To make an underwater robot hover in fresh or sea water, staff stack these weights under its housing by hand, 14 for the sea, so 70 are needed a year. Seen from the housing's centre line, whose outside is 100 mm across, two M3 studs stand 56 mm out at 12 degrees either side of straight down, on two separate half rings, so their spacing varies by a millimetre or so; the potted ends of two light strips, 12 mm wide, begin 58.8 mm out at 22.5 degrees either side. The stack must reach 70 g in water within 19 mm of stud, in steps of 5 g or less.

Weight is wanted in a small space in salt water, so the plate is 316 stainless, laser cut from 1 mm sheet, tumbled so that it doesn't cut fingers, and passivated.

The inner edge is an arc of 51 mm radius, 1 mm clear of the housing. Two wings reach out to 58 mm over 27 degrees each side and pass just inside the light strips' ends. Between those ends there is room to go lower, so a keel drops to 66 mm over 15 degrees each side, which also puts the weight where it steadies the roll.

That leaves about 585 mm², or 4.7 g in air and 4.1 in water. Eighteen plates make 74 g in 18 mm. The stud holes are slots, 3.4 mm wide with 2 mm of extra length across the body, so a plate drops on whatever the half rings' spacing. All outer corners are rounded to 1.5 mm.

The part in build123d (millimetres):

```python
"""Ballast plate. The origin is on the centre line, with +x downward."""

import math
from build123d import *

M3_CLEAR = 3.4
BALLAST_T = 1
BALLAST_BORE = 102
BALLAST_LOBES = ((58, 27), (66, 15))  # radius and half angle: wings that pass inside the two light strips' ends, and a keel between those ends
STUD_R = 56
STUD_ANGLE = 12
STUD_SLOT = 2


def polar(r, angle):
    return r * math.cos(math.radians(angle)), r * math.sin(math.radians(angle))


def sector(r, start, end):
    with BuildSketch() as outline:
        with BuildLine():
            rim = CenterArc((0, 0), r, start, end - start)
            Polyline(rim @ 0, (0, 0), rim @ 1)
        make_face()
    return outline.sketch


with BuildPart() as plate:
    with BuildSketch() as outline:
        for r, half in BALLAST_LOBES:
            add(sector(r, -half, half))
        Circle(BALLAST_BORE / 2, mode=Mode.SUBTRACT)
        fillet(outline.vertices(), 1.5)
        with Locations(*[polar(STUD_R, s * STUD_ANGLE) for s in (-1, 1)]):
            SlotCenterToCenter(STUD_SLOT, M3_CLEAR, rotation=90, mode=Mode.SUBTRACT)
    extrude(amount=BALLAST_T)

result = plate.part
```
